This shaft drives one track of a 200 kg robot. Distances run outward from the robot's centreline. A reducer with a hollow shaft, 25 mm bore and 8 mm keyway, lies from 89 to 189 mm. Two 6206 bearings, 30 × 62 × 16, start at 195 and 238 mm, with a spacer between their inner rings. The sprocket's hub, with a 30 mm bore and an 8 mm keyway, reaches from 254 to 312 mm and has to be clamped against the outer bearing by an M8 screw and a washer. The torque peaks at 150 N m at up to 150 rpm, and the track pulls with 1.75 kN at 281 mm. It works behind a lip seal in a wet hull; 120 a year.

Torque decides the inner end and clamping the outer one. The shaft is turned from C45 and zinc-plated, with its keyseats milled.

Inside the reducer it is 25 mm thick for 75 mm. Counting only the 21 mm core beside the 4 mm keyseat, 150 N m gives 82 MPa. A 35 mm collar, 5 mm long, stops the inner bearing at 195 mm and stays 1 mm off the reducer, so the track's side loads do not reach it. From there on it is 30 mm. The overhung pull bends it by 1.75 kN × 35 mm = 61 N m, or 23 MPa.

The keys are 50 and 36 mm long. The shorter one takes 10 kN on 28 × 3 mm, about 119 MPa. The shaft ends 0.5 mm inside the hub's face, so the washer clamps hub, bearings and spacer against the collar. The M8 thread is 19 mm deep.

The model, in build123d:

```python
"""Drive shaft; z = 0 is its inner end, 115 mm from the robot's centreline, and z points outward."""

import math
from build123d import *

CUT = Mode.SUBTRACT
PITCH = {3: 0.5, 4: 0.7, 5: 0.8, 6: 1, 8: 1.25, 10: 1.5, 12: 1.75, 16: 2}  # ISO coarse threads


def tan(a): return math.tan(math.radians(a))


HUB_END = 312
SHAFT_IN = 115
SHAFT_D = 30
SHAFT_BEARINGS = (195, 238)
KEYS = ((150, 25, 50), (288, 30, 36))  # DIN 6885 8 x 7: middle, shaft, length
HALF = 195
WALL = 6
INSIDE = HALF - WALL


def half_section(*corners):
    """A turned piece's outline from (diameter, z) corners; a third number chamfers the corner."""
    spots, points = [Vector(c[0] / 2, c[1]) for c in corners], []
    for k, corner in enumerate(corners):
        beside = (spots[k - 1], spots[(k + 1) % len(spots)])
        points += [spots[k] + (p - spots[k]).normalized() * corner[2] for p in beside] if len(corner) > 2 else [spots[k]]
    with BuildSketch(Plane.XZ) as sketch:
        Polygon(*[(p.X, p.Y) for p in points], align=None)
    return sketch.sketch


def turn(*corners, mode=Mode.ADD):
    revolve(half_section(*corners), Axis.Z, mode=mode)


def tap(size, depth):
    """A blind tapped hole along -z, drilled three pitches deeper than its thread."""
    core, floor = round(size - PITCH[size] + 0.01, 1), -depth - 3 * PITCH[size]
    outline = half_section((0, 0), (size, 0), (size, -depth), (core, -depth), (core, floor), (0, floor - core / 2 / tan(59)))
    add(Solid.revolve(outline.face(), 360, Axis.Z), mode=CUT)


def facing(origin, z_dir, x_dir=None):
    return Plane(origin, x_dir=x_dir, z_dir=z_dir).location


def make_key(width, high, length):
    """DIN 6885 A, lying along x on z = 0."""
    with BuildPart() as part:
        with BuildSketch():
            SlotOverall(length, width)
        extrude(amount=high)
    return part.part


collar, seat, top = INSIDE + 1 - SHAFT_IN, SHAFT_BEARINGS[0] - SHAFT_IN, HUB_END - 0.5 - SHAFT_IN
with BuildPart() as part:
    turn((0, 0), (25, 0, 1), (25, collar), (35, collar), (35, seat), (SHAFT_D, seat), (SHAFT_D, top, 1), (0, top))
    for middle, d, length in KEYS:
        with Locations(facing((d / 2 - 4, 0, middle - SHAFT_IN), (1, 0, 0), (0, 0, 1))):
            add(Solid.extrude(make_key(8, 7, length).faces().sort_by(Axis.Z)[0], (0, 0, 7)), mode=CUT)
    with Locations((0, 0, top)):
        tap(8, 19)

result = part.part
```
